- Stiff base of a walking robot's foot, between ankle block, shoe shell and rubber sole.
- Datum: the frame's underside, below the ankle; x forward.
- Sole outline: x = −66.5 to 142.5; half width 34 at the heel, 39.5 at x = 80. The shoe's 2.2 mm wall stands just inside it.
- The ankle block stands on top, x = −23 to 44, 21.2 wide, with M5 threads from below at x = −7 and 39.5.
- Shoe screws, 2.9 mm, from below: (−49, 0), (−33, ±18.6), (70, ±20). Their heads, 2.4 mm high, lie in holes through the sole.
- Sole screws, M3, from below: (−57, 0), (−28, 0), (19, ±24), (70, 0), (105, 0), (114, ±27), (133, ±11).
- Rod eyes come down to 28 mm above the datum at x = 17 to 37, 12 to 21 mm off centre.
- Load: 400 N, the loaded robot's weight, on the toe edge.
- 6,000 a year, both feet alike.

The toe load bends the frame where the ankle block ends: 400 N × 98 mm = 39 N m. A flat plate 3.8 mm thick and about 66 mm wide would see some 250 MPa there, and die-cast A380 yields at about 160. So the plate gets two ribs.

The ribs are 4 mm thick and stand 13 mm either side of the middle, which leaves 0.4 mm beside the block. They rise to 21 mm above the underside at x = 36, below the rod eyes, and fall away towards toe and heel as the moment does. The highest stress is then about 90 MPa, near x = 110, where the ribs have almost run out. Landing shocks and the screw holes must live on what remains, so this needs a drop test.

Everything draws upwards from one flat face, so the die is simple. The edge lies 3.6 mm inside the sole's outline to clear the shoe's wall. The M5 holes are countersunk so that the sole lies flat.

CAD program (CadQuery, mm):

```python
"""Foot frame. The origin lies on the ankle's roll axis, 30 mm above the frame's underside; x forward, z up."""

import math
import cadquery as cq

DRAFT = 1.5
SLOPE = math.tan(math.radians(DRAFT))

SOLE_Z, SOLE, FOOT_PLATE = -35, 5, 3.8
FOOT_BASE = SOLE_Z + SOLE
FOOT_DECK = FOOT_BASE + FOOT_PLATE
SOLE_OUTLINE = [(-32.5, 0, 34), (8, -233.9, -200), (80, 0, 39.5), (112, -8, 30.5), (112, 8, 30.5), (80, 0, 39.5), (8, 233.9, -200)]
KEEL_Y, KEEL_HALF, KEEL = 13, 2, [(128, FOOT_DECK + 1), (36, -9), (8, -13), (-22, -13), (-48, FOOT_DECK + 2)]       # the frame's two ribs, between which the block sits
BLOCK_BOLTS = [(x, 0) for x in (-7, 39.5)]
SHELL_BOLTS = [(-49, 0), (-33, 18.6), (-33, -18.6), (70, 20), (70, -20)]
SOLE_BOLTS = [(-57, 0), (-28, 0), (19, 24), (19, -24), (70, 0), (105, 0), (114, 27), (114, -27), (133, 11), (133, -11)]


def belt(circles, level, inset=0):
    """The outline that runs anticlockwise round circles (u, v, r); a negative r is a hollow."""
    circles = [(u, v, r - inset) for u, v, r in circles]
    normals = [math.atan2(v1 - v0, u1 - u0) - math.acos((r0 - r1) / math.hypot(u1 - u0, v1 - v0))
               for (u0, v0, r0), (u1, v1, r1) in zip(circles, circles[1:] + circles[:1])]
    on = lambda c, a: cq.Vector(c[0] + c[2] * math.cos(a), c[1] + c[2] * math.sin(a), level)
    edges = []
    for k, c in enumerate(circles):
        a = normals[k - 1]
        turn = (normals[k] - a) % math.tau - math.tau * (c[2] < 0)
        edges.append(cq.Edge.makeThreePointArc(on(c, a), on(c, a + turn / 2), on(c, a + turn)))
        edges.append(cq.Edge.makeLine(on(c, normals[k]), on(circles[(k + 1) % len(circles)], normals[k])))
    return cq.Wire.assembleEdges(edges)


def foot_frame_casting():
    """A plate with two deep ribs"""
    plate = cq.Workplane(obj=cq.Solid.makeLoft(
        [belt(SOLE_OUTLINE, FOOT_BASE, 3.6), belt(SOLE_OUTLINE, FOOT_DECK, 3.6 + SLOPE * FOOT_PLATE)], True))
    keel = (
        cq.Workplane("XZ")
        .polyline([(KEEL[-1][0], FOOT_DECK - 1), (KEEL[0][0], FOOT_DECK - 1), *KEEL])
        .close()
        .extrude(20, both=True)
    )
    for y in (-KEEL_Y, KEEL_Y):
        rib = (
            cq.Workplane("XY", origin=(40, y, FOOT_DECK - 2))
            .rect(180, 2 * KEEL_HALF)
            .extrude(2 - FOOT_DECK, taper=1)
        )
        plate = plate.union(rib.intersect(keel))
    return plate


def make_foot_frame():
    return (
        foot_frame_casting()
        .faces("<Z").workplane(origin=(0, 0, FOOT_BASE))
        .pushPoints(SOLE_BOLTS).hole(3)
        .faces("<Z").workplane(origin=(0, 0, FOOT_BASE))
        .pushPoints(SHELL_BOLTS).hole(3.3)
        .faces("<Z").workplane(origin=(0, 0, FOOT_BASE))
        .pushPoints(BLOCK_BOLTS).cskHole(5.5, 11.2, 90)
    )


result = make_foot_frame()
```
